On a darkroom's roof, one part must hold a camera and a filter wheel in line and let no light in. From the lens axis, x is right and y forward.

- A 55 mm lens barrel passes through at 0, 0, with a 74 mm foam collar round it on top.
- The wheel's 14 mm bush is at x -84. A 66 mm knob turns above it, 1 mm clear, and is read against a mark in front.
- A 6 mm detent ball at x -109 has its centre 1.2 mm below the top face. Its spring is 5.5 mm across and 10.7 mm long; the ball sinks 0.9 mm into it.
- The camera bracket stands on x ±57, y -98 to -38; its foot is 2 mm thick. Three M5 x 10 screws at x 0 and ±32.5, y -78, together pull up with 470 N at worst.
- The roof has M4 threads at -108, -88; -108, 30; 48, -20; 48, 30. The screws' heads are 7 mm across and 4 mm high, on serrated washers 8 mm across and 1 mm thick, which must earth the part to the roof.

Build rate: 300 a year.

If lens and wheel had separate mounts, their axes could drift apart. Here the wheel's bush and the camera's bracket are both fixed to one plate of 6061 aluminium, with the axes 84 mm apart; the lens opening only lets the barrel through. The plate is anodised black, so the wall of the lens opening reflects little stray light.

The detent sets the thickness. Spring and ball need a pocket 14 mm deep, and 16 mm of plate leaves a 2 mm floor under it. The M5 holes are blind too, 13.5 mm deep, so none of these lets light through. Each bracket screw carries 470 / 3 = 157 N on 8 mm of thread.

The lens opening is 58 mm, 1.5 mm clear of the barrel all round. The outline, 184 x 144 mm, follows what stands on it: the bracket's foot at the rear and right, the knob's skirt on the left with 5 mm to spare, and in front the index mark. That mark is a groove 2 mm wide and 0.3 mm deep, just outside the skirt. Four holes with counterbores 9 mm wide and 5.4 mm deep take the roof screws and their washers, whose teeth bite through the anodising to bare metal.

The part in build123d (millimetres):

```python
"""Head plate. Holds the lens axis and the wheel's axis in one piece."""

from build123d import *

HEIGHT = 635
FOOT = 10
DEPTH = 380
TOP = FOOT + HEIGHT
MID = DEPTH / 2
LENS_Y = MID
CLEAR_M4 = 4.5
PLATE_X, PLATE_Y, PLATE_T, LIGHT_HOLE = (-122, 62), (88, 232), 16, 58
PLATE_CORNER, PLATE_CHAMFER, HEAD_COUNTERBORE, PLATE_TAP = 6, 0.4, (9, 5.4), (11, 13.5)
HEAD_Z = TOP + PLATE_T
THUMB_X = 32.5
THUMB_Y = 112
WHEEL_ARM = 84
TICK = (2, 7)
TICK_DEPTH = 0.3
INDEX_R = (35, 39)
BUSH_D = 14
DETENT_R = 25
DETENT_BORE = (6.1, 14)
SPRING_Z = HEAD_Z - DETENT_BORE[1]
UP = (0, 0, 1)
RIGHT = (1, 0, 0)
FRONT = (0, 1, 0)
ON = (Align.CENTER, Align.CENTER, Align.MIN)
CUT = Mode.SUBTRACT


def at(x, y, z, normal=UP, along=None):
    """A place whose z axis is normal and whose x axis is along."""
    return Plane((x, y, z), x_dir=along or (FRONT if normal[0] else RIGHT), z_dir=normal).location


HEAD = at(0, LENS_Y, TOP)
DETENT = at(-WHEEL_ARM - DETENT_R, LENS_Y, SPRING_Z)
HEAD_SEATS = [at(x, y, HEAD_Z - HEAD_COUNTERBORE[1]) for x, y in ((-108, 102), (-108, 220), (48, 170), (48, 220))]

with BuildPart() as plate:
    with BuildSketch():
        with Locations((sum(PLATE_X) / 2, sum(PLATE_Y) / 2 - LENS_Y)):
            RectangleRounded(PLATE_X[1] - PLATE_X[0], PLATE_Y[1] - PLATE_Y[0], PLATE_CORNER)
        Circle(LIGHT_HOLE / 2, mode=CUT)
        with Locations((-WHEEL_ARM, 0)):
            Circle(BUSH_D / 2, mode=CUT)
    extrude(amount=PLATE_T)
    chamfer(plate.faces().sort_by(Axis.Z)[-1].outer_wire().edges(), PLATE_CHAMFER)
    with Locations(HEAD.inverse() * DETENT):
        Cylinder(DETENT_BORE[0] / 2, DETENT_BORE[1], align=ON, mode=CUT)
    with Locations(*[(seat.position.X, seat.position.Y - LENS_Y, PLATE_T) for seat in HEAD_SEATS]):
        CounterBoreHole(CLEAR_M4 / 2, HEAD_COUNTERBORE[0] / 2, HEAD_COUNTERBORE[1])
    with Locations((0, THUMB_Y - LENS_Y, PLATE_T)), GridLocations(THUMB_X, 0, 3, 1):
        CounterBoreHole(4.2 / 2, 2.5, *PLATE_TAP)  # M5
    with BuildSketch(Plane.XY.offset(PLATE_T)), Locations((-WHEEL_ARM, sum(INDEX_R) / 2)):
        SlotCenterToCenter(INDEX_R[1] - INDEX_R[0], TICK[0], rotation=90)  # index for the knob's ticks
    extrude(amount=-TICK_DEPTH, mode=CUT)

result = plate.part
```
